- Shell round a robot's base drive; the next joint is bolted to its side.
- Datum: the drive's output face, z along its axis towards the cap, 0° towards the side branch.
- Drive: 110 mm across up to a shoulder at z = 48, then 92 mm. It enters from z = 0. Ten M4 screws from the cap side on a 102 mm circle, every 30° from 15°, except at 45° and 225°, where M4 heads stand up. Long M4 screws are driven lengthwise there, every 30° from 0°.
- Next joint (angles from z towards 270°): face 69 mm out, centred at z = 64; spigot 86 x 4; twelve M4 on a 102 mm circle, every 30° from 15°; 3 mm dowel at radius 47.5, 8°.
- Seal band: on a 113 mm collar, z = 4 to 5.5.
- Cap: 117 mm rim, tilted 20°, crossing the axis at z = 105, higher towards the branch.
- Wires pass from cap to branch.
- Peak 217 N m. IP54. 600 a year.

Two crossing hollows with a wall between them can't be turned from bar without wasting most of it. I cast the shell in A356 with sand cores, leave 1.5 mm on the working faces, then machine and paint it.

The barrel is 117 mm outside and bored to 111, which gives the drive 0.5 mm all round and leaves a 3 mm wall. Inside stands an 8 mm deck. Its lower face stops the drive at z = 48 and its 92 mm bore centres it. At 217 N m each of the ten screws passes 217 / 0.051 / 10 = 425 N. Twelve 7.5 mm holes beside them let the long screws and their key through, and two more clear the standing heads.

The branch wall is 3.5 mm, blended into the barrel with a 6 mm radius. Its flange is 9.5 mm thick and tapped right through, except at 105° and 255°: there the deck stands behind it, and the holes end in the deck, threaded 11 mm deep and drilled to 13.1. The 86 mm bore locates the next joint, and a radial slot for the dowel sets only its angle.

The part in CadQuery (millimetres):

```python
"""Shoulder housing."""

import math
import cadquery as cq

WALL = 3.5  # castings
STOCK = 1.5  # left on cast faces that are machined
CAST_FILLET = 2.2
RUN_OUT = 20  # skins and cores run past their end faces
LEAD_IN = 0.5
BAND = 4  # output face to the housing's face
BAND_COLLAR = (1, 1.5)  # wall and length of the housing's collar that carries the seal band
DOWEL = 3  # ISO 2338
SLOT_LENGTH, SLOT_WIDTH, SLOT_DEPTH, SLOT_LEAD_IN = 5, DOWEL + 0.06, 4, 0.3  # the radial slot that a dowel enters
SLOT_OUT = 0.5  # its middle lies so far outside the dowel, away from the pilot bore
REGISTER = 1.5  # front carrier into motor housing
PITCH, CLEAR = 0.7, 4.5  # of the M4 screws

# z runs from the output face to the cap, and x into the branch
d = 117  # housing
axis = 64  # output face to branch axis
branch = 69  # joint axis to branch face
blend = 6
top = 72.5  # branch axis to the cap's crown
seam = 41  # branch axis to the middle of the cap's seam
slant = 20  # of that seam
pilot = 86  # bore of the branch
flange = 8  # thickness of the branch flange
link_circle = 97
count = 12  # screws at each face
screw = 4
circle = 102  # output screws and cap screws
clock = 15  # first output screw on the next link
access_angle = 0  # first access hole in the housing
access = 7.5
gear_d = 110
spline_z = 39  # back of the circular spline
web = 5  # of the front carrier
motor_flange = 5.5
deck = 8  # the housing's wall that carries the drive
can_d = 92  # motor housing

r, branch_r, bore_r = d / 2, d / 2 - 0.5, gear_d / 2 + 0.5
step = 360 / count
deck_z = spline_z + web - REGISTER + motor_flange
access_angles = [access_angle + k * step for k in range(count)]
between = [a + step / 2 for a in access_angles]
motor_angles = between[1::count // 2]
drive_angles = [a for a in between if a not in motor_angles]


def polar(r, angle):
    return r * math.cos(math.radians(angle)), r * math.sin(math.radians(angle))


def upright(radius, z, height):
    """A cylinder about the joint axis, with its seam away from the branch."""
    return cq.Workplane(cq.Plane((0, 0, z), (-1, 0, 0), (0, 0, 1))).circle(radius).extrude(height)


def branch_face(x=branch):
    return cq.Plane((x, 0, axis), (0, 0, 1), (1, 0, 0))


def mouth(plane, bore, depth):
    """A bore below the plane with its lead-in."""
    body = (
        cq.Workplane("XZ")
        .polyline([(0, 0), (0, -depth), (bore / 2, -depth), (bore / 2, -LEAD_IN), (bore / 2 + LEAD_IN, 0)])
        .close()
        .revolve(360, (0, 0, 0), (0, 1, 0))
    )
    return cq.Workplane(obj=body.val().moved(cq.Location(plane)))


def housing_skin():
    outlet = cq.Workplane(branch_face(branch + RUN_OUT)).circle(branch_r).extrude(-branch - RUN_OUT)
    return (
        upright(r, -RUN_OUT, axis + top + 2 * RUN_OUT)
        .union(outlet)
        .edges()
        .filter(lambda e: e.geomType() not in ("CIRCLE", "LINE"))
        .fillet(blend)
    )


def housing_room():
    """The hollow as cast"""
    outlet = cq.Workplane(branch_face(0)).circle(branch_r - WALL).extrude(branch - flange - STOCK)
    cast_deck = (
        cq.Workplane("XY", origin=(0, 0, deck_z - STOCK))
        .circle(d)
        .circle(can_d / 2 - STOCK)
        .extrude(deck + 2 * STOCK)
    )
    cast_pilot = (
        cq.Workplane(branch_face(branch + RUN_OUT))
        .circle(pilot / 2 - STOCK)
        .extrude(-RUN_OUT - flange - SEAT_WIDTH)
    )
    return (
        upright(bore_r - STOCK, -RUN_OUT, axis + top + 2 * RUN_OUT)
        .union(outlet)
        .faces(">X")
        .edges()
        .fillet(CAST_FILLET)
        .cut(cast_deck)
        .union(cast_pilot)
    )


SEAT_WIDTH = 4

# the skin ends at the band, the branch face and the cap's slanted seam
rise = branch * math.tan(math.radians(slant))
ends = (
    cq.Workplane("XZ")
    .polyline([
        (-branch, BAND),
        (branch, BAND),
        (branch, axis + seam + rise),
        (-branch, axis + seam - rise),
    ])
    .close()
    .extrude(branch, both=True)
)
collar = cq.Workplane("XY").circle(branch).circle(bore_r + BAND_COLLAR[0]).extrude(BAND + BAND_COLLAR[1])
housing = housing_skin().intersect(ends).cut(housing_room()).cut(collar)

# the drive enters from the output end and seats on the deck
housing = (
    housing
    .cut(upright(bore_r, 0, deck_z))
    .cut(upright(bore_r, deck_z + deck, d))
    .cut(mouth(cq.Plane((0, 0, deck_z), (1, 0, 0), (0, 0, -1)), can_d, deck))
)
access_holes = (
    cq.Workplane("XY", origin=(0, 0, deck_z))
    .pushPoints([polar(circle / 2, a) for a in access_angles + motor_angles])
    .circle(access / 2)
    .extrude(deck)
)
drive_holes = (
    cq.Workplane("XY", origin=(0, 0, deck_z))
    .pushPoints([polar(circle / 2, a) for a in drive_angles])
    .circle(CLEAR / 2)
    .extrude(deck)
)
housing = housing.cut(access_holes).cut(drive_holes)

# the branch takes the next joint in threads
housing = housing.cut(mouth(branch_face(), pilot, flange + STOCK + 0.5))

# tapped holes, drilled three pitches deeper
depth = flange + STOCK + 1.5
threads = cq.Workplane(branch_face()).polarArray(circle / 2, clock, 360, count).circle(screw / 2).extrude(-depth)
cores = (
    cq.Workplane(branch_face())
    .polarArray(circle / 2, clock, 360, count)
    .circle((screw - PITCH) / 2)
    .extrude(-depth - 3 * PITCH)
)
housing = housing.cut(threads).cut(cores)

# the dowel slot clocks the link and leaves the centring to the pilot
slot_angle = step / 4 + 0.5
slot_middle = polar(link_circle / 2 - 1 + SLOT_OUT, slot_angle)
dowel_slot = (
    cq.Workplane(branch_face())
    .pushPoints([slot_middle])
    .slot2D(SLOT_LENGTH, SLOT_WIDTH, slot_angle)
    .extrude(-SLOT_DEPTH)
)
at = branch_face().toWorldCoords(slot_middle)
reach = cq.Vector(SLOT_LEAD_IN, SLOT_LENGTH / 2, SLOT_LENGTH / 2)
housing = (
    housing
    .cut(dowel_slot)
    .edges(cq.selectors.BoxSelector((at - reach).toTuple(), (at + reach).toTuple()))
    .chamfer(SLOT_LEAD_IN)
)

result = housing
```
